- A gripper finger that settles round fragile or round objects yet can still press hard.
- Datum: root face z 0, tip downward; gripping face x 0, positive toward the back; mm.
- Held between two cheeks 26.3 apart that reach down to z −45, by M3 screws across the finger at (x, z) = (5, −4), (35, −4) and (35, −39).
- A touch pad 0.8 thick, 64 × 25, is stuck to the gripping face near the tip. Its flexible tail wraps round the tip and goes up the back.
- The two fingers' pads can close only until they meet. On a 10 mm object the pair must still press with 22 N, and on a 15 mm one with 45 N, at z −113.
- Tip no lower than z −140; depth at the root up to 45.
- Dry lab; 40 a year.

On a 15 mm object each finger can bend 7.5 mm before the drive runs out of travel, so 45 N needs at least 6 N/mm. Much stiffer, and it no longer settles round the object.

A fin ray does both. A flat gripping wall of 2 mm and a curved back are tied by 15 ribs of 1.8 mm that lean more toward the tip. The finger is 123 mm long and 39.5 mm deep at the root. In an elastomer resin of Shore 50 D, with a modulus of about 100 MPa, the estimate is 7 N/mm at z −113. That gives 52 N on 15 mm and 35 N on 10 mm; a sample should be measured.

It is printed on its side, so every cell drains straight down and no tool is needed. The root is solid for 9 mm round the upper screws, apart from a lightening pocket, and the third screw has its own eye. The tip is rounded to 1.2 mm, for the pad's tail to pass round it.

The model, in CadQuery:

```python
"""Finger. A fin ray: a flat gripping wall and a curved back, joined by ribs that lean more toward the tip. Its root is z = 0."""

import math
import cadquery as cq

LEAD_IN = 0.5
HOLDER_L = 40
ROOT_Z = -16
FINGER_SCREWS = ((5, -20), (35, -20), (35, -55))
FINGER_L, FINGER_W, FINGER_ROOT, TIP_R = 123, 26, 39.5, 1.2
BACK_MID = (28.5, -64)
FRONT_WALL, RIB_T, ROOT_T, EYE_R, FINGER_HOLE = 2, 1.8, 9, 4.5, 3.2
CELLS_ROOT, CELLS_MID, CELLS_TIP = 32.5, (22.6, -64), -117
ROOT_POCKET = (22, 22, 7)  # lightens the root from above
RIBS = ((13.5, 3), (17.5, 6), (21.5, 9), (25.5, 13), (29.5, 17), (34, 21), (39, 25), (43.5, 29), (49, 33), (54.5, 38), (61, 43), (69, 48), (77.5, 52),
        (88, 55), (100.5, 55))  # depth at the front wall, slope
TAIL_WRAP = 150


def pocket(body, x, length, width, depth):
    """A rectangular pocket down from the root at x, with a chamfered mouth."""
    room = cq.Workplane("XY", origin=(x, 0, 0)).rect(length, width).extrude(-depth)
    reach_x, reach_y = length / 2 + LEAD_IN, width / 2 + LEAD_IN
    mouth = cq.selectors.BoxSelector((x - reach_x, -reach_y, -LEAD_IN / 2), (x + reach_x, reach_y, LEAD_IN / 2))
    return body.cut(room).edges(mouth).chamfer(LEAD_IN)


def tip_point(radius, angle):
    """A point about the fingertip's centre, so many degrees round from the gripping face."""
    return TIP_R - radius * math.cos(math.radians(angle)), TIP_R - FINGER_L - radius * math.sin(math.radians(angle))


eyes = [(x, z - ROOT_Z) for x, z in FINGER_SCREWS]

cells = (
    cq.Sketch()
    .segment((FRONT_WALL, CELLS_TIP), (FRONT_WALL, -ROOT_T))
    .segment((FRONT_WALL, -ROOT_T), (CELLS_ROOT, -ROOT_T))
    .arc((CELLS_ROOT, -ROOT_T), CELLS_MID, (FRONT_WALL, CELLS_TIP))
    .assemble()
)
for depth, slope in RIBS:
    cells = cells.push([(FRONT_WALL, -depth)]).rect(2 * FINGER_ROOT, RIB_T, angle=-slope, mode="s")
cells = cells.reset().vertices().fillet(0.4).reset()

finger = (
    cq.Workplane("XZ")
    .moveTo(FINGER_ROOT, 0)
    .lineTo(0, 0)
    .lineTo(*tip_point(TIP_R, 0))
    .threePointArc(tip_point(TIP_R, 90), tip_point(TIP_R, TAIL_WRAP))
    .threePointArc(BACK_MID, (FINGER_ROOT, 0))
    .close()
    .extrude(FINGER_W / 2, both=True)
)
finger = (
    finger
    .union(cq.Workplane("XZ").pushPoints(eyes[-1:]).circle(EYE_R).extrude(FINGER_W / 2, both=True))
    .cut(cq.Workplane("XZ").placeSketch(cells).extrude(FINGER_W / 2, both=True))
    .cut(cq.Workplane("XZ").pushPoints(eyes).circle(FINGER_HOLE / 2).extrude(FINGER_W / 2, both=True))
    .edges(">Z and |X")
    .chamfer(LEAD_IN)
)
finger = pocket(finger, HOLDER_L / 2, *ROOT_POCKET)

result = finger
```
